An end switch, M12 x 1 and 60 mm long, must ride with a carriage and look down at steel cams. The carriage's flat top has two M5 holes in line, 23 mm apart. Counting from the front hole, the carriage's top ends at 33 mm, the switch's axis is at 75 mm, and an energy chain lies across the way from 135 mm on. The cams' tops are 13 mm below the carriage's top, and the switch must stay 2 mm above them. Cables come down from higher up on the carriage and need tying at two heights, between 40 and 130 mm above its top; they tug with about 20 N. Spray reaches the place, and 60 are needed a year.

One bent strip can do both jobs: its foot holds the switch and its upright holds the cables. I laser it from 4 mm stainless 304, 30 mm wide, with a single right-angle bend, so it needs no paint in the spray.

The foot lies on the carriage with two 5.5 mm holes and reaches out to a 12.5 mm hole for the switch. The switch is held by a nut on each side, and those nuts set the 2 mm gap. The upright's outer face is at 120 mm, 15 mm short of the chain, and it is 133 mm high to give both ties their place.

A 20 N tug at the top makes 2.7 N·m. At the switch's hole, where 17.5 mm of width is left, that is 57 N/mm². It moves the switch by about 0.1 mm, small against the gap. The free corners are rounded to 6 mm, because hands and cables pass them.

CAD program (CadQuery, mm):

```python
"""Sensor arm. Its foot holds the end switch over the cams, and the carriage's cables are tied to its upright.

The front hole is at y = -45, and the carriage's top at z = 0.
"""

import cadquery as cq

CLEAR = {3: 3.4, 4: 4.5, 5: 5.5, 6: 6.6, 8: 9, 10: 11, 12: 13.5}
SENSOR_D = 12
Y_SENSOR_Y, SENSOR_ARM_W, SENSOR_ARM_T, SENSOR_ARM_SCREW_YS, STAY_Y, STAY_H = 30, 30, 4, (-45, -22), 75, 133

SENSOR_ARM_FOLDS = [(SENSOR_ARM_SCREW_YS[0] - 10, 0), (STAY_Y, 0), (STAY_Y, STAY_H)]

# The bent sheet, seen along X
part = (
    cq.Workplane("YZ")
    .polyline([
        *SENSOR_ARM_FOLDS,
        (STAY_Y - SENSOR_ARM_T, STAY_H),
        (STAY_Y - SENSOR_ARM_T, SENSOR_ARM_T),
        (SENSOR_ARM_SCREW_YS[0] - 10, SENSOR_ARM_T),
    ])
    .close()
    .extrude(SENSOR_ARM_W / 2, both=True)
)

# The bend, outside and inside
part = part.edges(cq.selectors.NearestToPointSelector((0, STAY_Y, 0))).fillet(2 * SENSOR_ARM_T)
part = part.edges(
    cq.selectors.NearestToPointSelector((0, STAY_Y - SENSOR_ARM_T, SENSOR_ARM_T))
).fillet(SENSOR_ARM_T)

# The corners of both ends
part = part.edges("(|Z and <Y) or (|Y and >Z)").fillet(6)

# The sensor's hole and the screws' holes
part = (
    part.copyWorkplane(cq.Workplane("XY", origin=(0, 0, SENSOR_ARM_T)))
    .pushPoints([(0, Y_SENSOR_Y)])
    .hole(SENSOR_D + 0.5)
    .copyWorkplane(cq.Workplane("XY", origin=(0, 0, SENSOR_ARM_T)))
    .pushPoints([(0, y) for y in SENSOR_ARM_SCREW_YS])
    .hole(CLEAR[5])
)

result = part
```
